In a delivery drone's hub, this part holds the inner end of a 34 mm arm tube between two plates 64 mm apart, and also anchors one leg of the parachute's bridle; 60 are needed a year. The tube's axis crosses it 39.3 mm above the lower plate and rises outward at 4 degrees, a 3.1 mm hole in the tube's left side, seen outward from the hub's centre, takes a locating peg, and each plate has two M3 holes 22 mm either side of the axis. Above, the 1.5 mm upper plate has a slot of 7.35 x 16 mm over the tube, through which the 3 mm cord must be reached 6 mm above the deck; allow 3 kN downward from the arm in a hard landing, and 1.3 kN nearly straight up when the canopy opens.

One flat piece can do both jobs if it stands on edge across the tube and passes an ear up through the slot. I cut it from 6.35 mm 6061 plate by laser, then bore and tap it. An M3 thread in the edge keeps 1.7 mm of metal on each side.

The bore is 34.1 mm, tilted 4 degrees, which leaves a thin gap for adhesive. The flanks are cut in to 43 mm at axis height, where the peg screw's head seats. Below the bore, two 7 mm feet take the landing at 3,000 N / 75 mm² = 40 MPa. The strip between them is only about 3 mm thick, so the bond must spread the load; that is to be tested.

The ear is 15 mm wide with a 5.5 mm eye. The canopy's pull gives 1,300 N / 58 mm² = 22 MPa beside the eye. Both rims are countersunk by 1 mm, because a sharp edge would cut the cord.

The model, in build123d:

```python
"""Anchor ring."""

import math
from build123d import *

ARM_Z, DIHEDRAL = 406, 4  # the arms' axes meet at this height and rise outward
PLATE_T = 1.52
FLOOR_Z, HUB_H = 371, 64  # top of the bottom plate; room between the plates
DECK_Z = FLOOR_Z + HUB_H + PLATE_T
ROOT_RS, ROOT_W, ROOT_WAIST, ROOT_T = (61, 107), 51, 43, 6.35  # two rings are bonded and pegged on each arm
ROOT_PEG_SIDES = dict(zip(ROOT_RS, (1, -1)))
ROOT_BOLTS, ROOT_TAP = (-22, 22), 8
ANCHOR_W = 15
ANCHOR_EYE = 5.5
ANCHOR_BEVEL = 1
ANCHOR_Z = DECK_Z + 6
TUBE_D = 34
TUBE_SEAT = TUBE_D + 0.1
UP = (Align.CENTER, Align.CENTER, Align.MIN)
CUT = Mode.SUBTRACT


def arm_z(r):
    return ARM_Z + r * math.tan(math.radians(DIHEDRAL))


def root_blank(r, anchor=False):
    """The outline of a root ring, about the arm's axis."""
    floor = FLOOR_Z - arm_z(r)
    with BuildSketch() as blank:
        with Locations((0, floor)):
            Rectangle(ROOT_W, HUB_H, align=(Align.CENTER, Align.MIN))
        with Locations((0, -TUBE_D / 2 - 3.5)):
            RectangleRounded(ROOT_W - 14, HUB_H, 5.5, align=(Align.CENTER, Align.MAX), mode=CUT)
        with GridLocations(ROOT_WAIST + 10, 0, 2, 1):
            RectangleRounded(10, 14, 2.5, mode=CUT)
        if anchor:
            with Locations((0, ANCHOR_Z - arm_z(r) - ANCHOR_W / 2)):
                SlotCenterToCenter(ANCHOR_W, ANCHOR_W, rotation=90)
    return blank.sketch


r = ROOT_RS[0]
anchor = True

floor = FLOOR_Z - arm_z(r)
with BuildPart() as root:
    with BuildSketch(Plane.YZ):
        add(root_blank(r, anchor))
    extrude(amount=ROOT_T / 2, both=True)
    Cylinder(TUBE_SEAT / 2, 3 * ROOT_T, rotation=(0, 90 - DIHEDRAL, 0), mode=CUT)
    with Locations(*[(0, y, z) for y in ROOT_BOLTS for z in (floor, floor + HUB_H)]):
        Cylinder(1.5, 2 * ROOT_TAP, mode=CUT)
    Cylinder(1.5, ROOT_W, rotation=(-90 * ROOT_PEG_SIDES[r], 0, 0), align=UP, mode=CUT)
    if anchor:
        with Locations(*[Pos(side * ROOT_T / 2, 0, ANCHOR_Z - arm_z(r)) * Rot(0, 90 * side, 0) for side in (1, -1)]):
            CounterSinkHole(ANCHOR_EYE / 2, ANCHOR_EYE / 2 + ANCHOR_BEVEL, ROOT_T, 90)

result = root.part
```
